This hand lever turns a clamp screw of 4 mm pitch on a press brake. Its hub sits on a 9.5 mm square, 3.6 mm high, under a 20 mm washer. The square's angle at full grip differs from holder to holder, so the lever must go on in steps fine enough to set the screw within 0.1 mm. From the screw's axis and the hub's underside: the ram's jaw begins 49 mm from the axis, 5 mm behind the underside, and slopes forward to 5 mm in front of it. A soft grip, 7 mm thick, covers the outer part. The hand pulls at 75 mm, at worst with 300 N, and a fixed pin 22.9 mm from the axis ends the swing. 1,500 a year.

A flat blank with one crank needs no forging die, which suits 1,500 a year. It is laser cut from 4 mm 42CrMo4 sheet, bent, then hardened and tempered.

The hub's hole has 24 notches, so the square fits every 15°. That is 4 / 24 = 0.17 mm of screw travel, and the nearest notch is within 0.083 mm.

The arm is 14 mm wide and reaches 88 mm. Near the hub, 12 mm from the axis, the worst pull makes 300 x 63 / 131 mm³ = 145 MPa. The hub is 23 mm across and runs into the arm with 15 mm radii.

From 47 mm outward the arm rises 13 mm at 35°, which carries the grip over the sloping jaw with about 4 mm to spare at its toe. The inside bend radius is 8 mm, twice the thickness.

The part in build123d (millimetres):

```python
"""Lever."""

from math import cos, radians, tan
from build123d import *

SQUARE_AF = 9.5
NOTCHES, NOTCH_PLAY = 24, 0.05  # the serrated hub takes the square every 15 degrees, which times the lever
LEVER_T, LEVER_W, LEVER_L, HUB_D, NECK_R = 4, 14, 88, 23, 15
CRANK_AT, CRANK_RISE, CRANK_ANGLE, CRANK_R = 47, 13, 35, 8  # the crank lifts the grip over the ram's bevelled jaw


def crank_line():
    """The middle of the lever's thickness, seen from the side."""
    mid, run = LEVER_T / 2, CRANK_RISE / tan(radians(CRANK_ANGLE))
    with BuildLine(Plane.YZ) as line:
        FilletPolyline((-LEVER_L, mid), (CRANK_AT, mid), (CRANK_AT + run, mid + CRANK_RISE),
                       (2 * LEVER_L, mid + CRANK_RISE), radius=CRANK_R + mid)
    return line.wire()


def cranked(thickness):
    """A slab that follows the lever's crank."""
    path = crank_line()
    with BuildPart() as slab:
        with BuildSketch(Plane(path @ 0, x_dir=(1, 0, 0), z_dir=path % 0)):
            Rectangle(2 * HUB_D, thickness)
        sweep(path=path)
    return slab.part


def serration():
    """The corners of the hub's hole: notches and teeth in turn."""
    step, flat = 180 / NOTCHES, (SQUARE_AF + NOTCH_PLAY) / 2
    return [tuple(Vector(flat / cos(radians(45 - k % 2 * step)), 0).rotate(Axis.Z, k * step))[:2] for k in range(2 * NOTCHES)]


def lever_face(length):
    with BuildSketch() as face:
        Circle(HUB_D / 2)
        with Locations((0, length / 2)):
            SlotOverall(length, LEVER_W, rotation=90)
        fillet(vertices().filter_by_position(Axis.Y, 1, HUB_D), NECK_R)
        Polygon(*serration(), align=None, mode=Mode.SUBTRACT)
    return face.sketch


with BuildPart() as lever:
    add(lever_face(LEVER_L))
    extrude(amount=CRANK_RISE + LEVER_T)
    add(cranked(LEVER_T), mode=Mode.INTERSECT)

result = lever.part
```
